Two belt ends lie teeth down in a grooved plate, 92 × 62 mm, and something must keep them from climbing out; 150 a year. The belt is 40 wide and may pull with 2,565 N. Its tooth flanks slope at 25° from upright, those of the plate's grooves at 30°. Measured from the belt's back, the plate's flanks on either side lie 4.5 below. Six M4 screws pass through them into the part beneath, three per side at 35 pitch, rows 51 apart. A fixed dust cover passes close overhead, 7.1 above the belt's back at worst, with ribs hanging down from 33 either side of the centreline. The whole stack travels at 1 m/s.

The teeth bear on the grooves' sloping flanks, which try to lift the belt with about 2,565 × tan 30° = 1,480 N, which puts up to 485 N on each of the two screws at that end. A shallow bridge over the belt resists that. It is milled from 6061 flat bar, 92 × 62 mm, so it matches the plate beneath and stays 2 mm inside the cover's ribs.

The top is 5 mm thick. Across the 51 mm between screw rows, with one belt end loading half the length, it sees about 60 MPa, and 2.1 mm of air remain under the cover. Countersunk screws keep the heads out of that gap.

A channel 40.2 wide and 4.5 deep takes the belt. Its legs land on the flanks just as the roof meets the belt's back, so the teeth can't climb and tightening the screws doesn't crush the belt.

The part in build123d (millimetres):

```python
"""Clamp cap."""

import math
from typing import NamedTuple
from build123d import *

UP = (0, 0, 1)
HANGING = (Align.CENTER, Align.CENTER, Align.MAX)
BOTH = (-1, 1)
PITCH = {3: 0.5, 4: 0.7, 5: 0.8, 6: 1, 8: 1.25}
CORE = {3: 2.5, 4: 3.3, 5: 4.2, 6: 5, 8: 6.8}
CLEARANCE = {3: 3.4, 4: 4.5, 5: 5.5, 6: 6.6, 8: 9}
COUNTERBORE = {4: 8, 5: 9.5, 6: 11, 8: 14}
SUNK_HEAD = 2.24  # ISO 10642: head over thread
RUN_OUT = 3  # pitches drilled below a blind thread
REAM_STOCK, REAM_RUN_OUT, JIG_DRILL_POINT = 0.2, 1, 118
SMALL_LEAD_IN = 0.3


class Holes(NamedTuple):
    """Like holes in one face: kind, screw size or diameter, mouths, the face's normal, depth, counterbore depth."""

    kind: str
    size: float
    at: list
    out: tuple
    depth: float
    sink: float = 0


def oblong(x0, x1, y0, y1, r=0):
    return [(x0, y0, r), (x1, y0, r), (x1, y1, r), (x0, y1, r)]


BELT_W = 40
BELT_BACK = 0.9
BELT_LAND = 0.6
X_CLAMP_L, Z_CLAMP_L, CLAMP_W, CLAMP_T, CLAMP_FLANK, CLAMP_R, CLAMP_PLAY = 92, 112, 62, 9, 6, 5, 0.1
CLAMP_SCREWS = [(k * 35, s * 25.5) for s in BOTH for k in (-1, 0, 1)]
BELT_ABOVE_LAND = BELT_LAND + BELT_BACK
X_CLAMP_OUTLINE, Z_CLAMP_OUTLINE = (oblong(-length / 2, length / 2, -CLAMP_W / 2, CLAMP_W / 2, CLAMP_R) for length in (X_CLAMP_L, Z_CLAMP_L))
CAP_T, CAP_LEG, CAP_CHANNEL = 5, CLAMP_T + BELT_ABOVE_LAND - CLAMP_FLANK, BELT_W + 2 * CLAMP_PLAY
CAP_HOLES = Holes("countersunk", 4, [(x, y, CAP_T) for x, y in CLAMP_SCREWS], UP, CAP_T + CAP_LEG)


def face_of(corners):
    """A sketch of an outline with its rounded corners."""
    with BuildSketch() as face:
        Polygon(*[c[:2] for c in corners], align=None)
        for x, y, *radius in corners:
            if radius and radius[0]:
                fillet(face.vertices().sort_by_distance((x, y, 0))[0], radius[0])
    return face.sketch


def cut(*patterns):
    """Cuts patterns of holes into the part that is being built."""
    for kind, size, at, out, depth, sink in patterns:
        with Locations(*[Plane(origin=p, z_dir=out) for p in at]):
            if kind == "tapped":
                CounterBoreHole(CORE[size] / 2, size / 2, depth, depth + RUN_OUT * PITCH[size])
            elif kind in ("reamed", "reamed to the point"):
                drilled = (size - REAM_STOCK) / 2
                CounterSinkHole(size / 2, size / 2 + SMALL_LEAD_IN, depth, 90)
                if kind == "reamed":
                    Cylinder(drilled, depth + REAM_RUN_OUT, align=HANGING, mode=Mode.SUBTRACT)
                else:
                    with Locations((0, 0, -depth)):
                        Cone(0, drilled, drilled / math.tan(math.radians(JIG_DRILL_POINT / 2)), align=HANGING, mode=Mode.SUBTRACT)
            elif kind == "counterbored":
                CounterBoreHole(CLEARANCE[size] / 2, COUNTERBORE[size] / 2, sink, depth)
            elif kind == "countersunk":
                CounterSinkHole(CLEARANCE[size] / 2, SUNK_HEAD * size / 2, depth, 90)
            else:
                Cylinder((CLEARANCE[size] if kind == "clear" else size) / 2, depth, align=HANGING, mode=Mode.SUBTRACT)


with BuildPart() as cap:
    extrude(Plane.XY.offset(-CAP_LEG) * face_of(X_CLAMP_OUTLINE), CAP_LEG + CAP_T)
    Box(X_CLAMP_L, CAP_CHANNEL, CAP_LEG, align=HANGING, mode=Mode.SUBTRACT)
    cut(CAP_HOLES)

result = cap.part
```
